You are designing the removable half of the clamp that holds a soldering iron in a robot. Irons are changed as ordinary service: the clamp is undone from the front, and the iron slides out upward through the fixed half's bore, which is closed all round above the cap.

Datum: the iron's axis, z up from its tip, the front towards −y. The iron's shank is 14 mm in diameter. The fixed half spans x −16 to 19, and its front face lies at y −11. It is cut back to y −3 between z 95 and 107 to make room for the cap, and has M3 threads 7.5 mm deep at x ±11, z 101. A ring is screwed on right below z 95.

An air cylinder of 10 mm bore pushes the iron up with as much as 47 N at 0.6 MPa, and the iron must not slip if its tip sticks. The tip reaches 550 °C; the shank is cooler but warm. 120 a year.

The cap must pinch the iron before it meets the fixed half. It therefore ends at y −3.5, leaving a 0.5 mm gap, and its 14 mm bore wraps 120° of the shank.

To hold 47 N on two sides at a friction of 0.15, the clamp needs 157 N, or 79 N from each of two M3 screws, which leaves plenty in hand. The screws enter from the front. Their heads sink 3.5 mm and leave 4 mm of metal beneath, so an M3 × 10 screw has 5.5 mm of thread.

The cap is as wide as the fixed half and flush with its front. It is 11.4 mm high in the 12 mm recess, so it slips in with 0.3 mm above and below. I mill it from 6061, which stands the warmth where a plastic cap could creep and loosen.

CAD program (build123d, mm):

```python
"""Holder cap."""

from build123d import *

def grid(first, second):
    return [(a, b) for a in first for b in second]


def pair(half, middle=0):
    return (middle - half, middle + half)


CLEARANCE = {3: 3.4, 4: 4.5, 5: 5.5, 6: 6.6}
COUNTERBORE = {3: (6.5, 3.5), 4: (8, 4.5), 5: (9.5, 5.5), 6: (11, 6.5)}
HOLDER_X, HOLDER_Y, HOLDER_Z, IRON_D = (-16, 19), (-11, 14), (95, 154), 14
CAP_H, CAP_SPLIT, CAP_SCREWS = 12, -3, grid(pair(11), [101])
WAYS = {"+X": (1, 0, 0), "-X": (-1, 0, 0), "+Y": (0, 1, 0), "-Y": (0, -1, 0), "+Z": (0, 0, 1), "-Z": (0, 0, -1)}
CUT = Mode.SUBTRACT
DOWN = (Align.CENTER, Align.CENTER, Align.MAX)


def seats(way, level, points):
    """Places on the face that looks along way and lies at level. Points give the other two coordinates, in the order x, y, z."""
    k = "XYZ".index(way[1])
    return [Location(Plane((*p[:k], level, *p[k:]), x_dir=(0, 1, 0) if k == 0 else (1, 0, 0), z_dir=WAYS[way])) for p in points]


def across(axis):
    return {"X": Plane.YZ, "Y": Plane.XZ, "Z": Plane.XY}[axis]


def pull(sketch, axis, span, mode=Mode.ADD):
    """Extrudes a sketch drawn across the axis, between the two ends of span."""
    way = Vector(WAYS["+" + axis])
    extrude(sketch.moved(Pos(way * min(span))), amount=max(span) - min(span), dir=way, mode=mode)


def prism(axis, span, corners, mode=Mode.ADD):
    """An outline extruded along the axis; a corner's third number is its radius."""
    with BuildSketch(across(axis)) as outline:
        Polygon(*[c[:2] for c in corners], align=None)
        for a, b, radius in [c for c in corners if len(c) == 3 and c[2]]:
            fillet(outline.vertices().sort_by_distance((a, b, 0))[0], radius)
    pull(outline.sketch, axis, span, mode)


def block(x, y, z, mode=Mode.ADD, radius=0, axis="Z"):
    """A block between limits; its edges along the axis may be rounded."""
    spans = [x, y, z]
    span = spans.pop("XYZ".index(axis))
    (a0, a1), (b0, b1) = map(sorted, spans)
    prism(axis, span, [(a0, b0, radius), (a1, b0, radius), (a1, b1, radius), (a0, b1, radius)], mode)


def bore(places, d, depth):
    with Locations(*places):
        Cylinder(d / 2, depth, align=DOWN, mode=CUT)


def clear(places, m, depth):
    bore(places, CLEARANCE[m], depth)


def sunk(places, m, depth):
    """A counterbored hole for a cap screw."""
    clear(places, m, depth)
    bore(places, *COUNTERBORE[m])


front, split = HOLDER_Y[0], CAP_SPLIT - 0.5
with BuildPart() as cap:
    block(HOLDER_X, (front, split), (HOLDER_Z[0] + 0.3, HOLDER_Z[0] + CAP_H - 0.3))
    bore(seats("+Z", HOLDER_Z[1], [(0, 0)]), IRON_D, HOLDER_Z[1])
    sunk(seats("-Y", front, CAP_SCREWS), 3, split - front)

result = cap.part
```
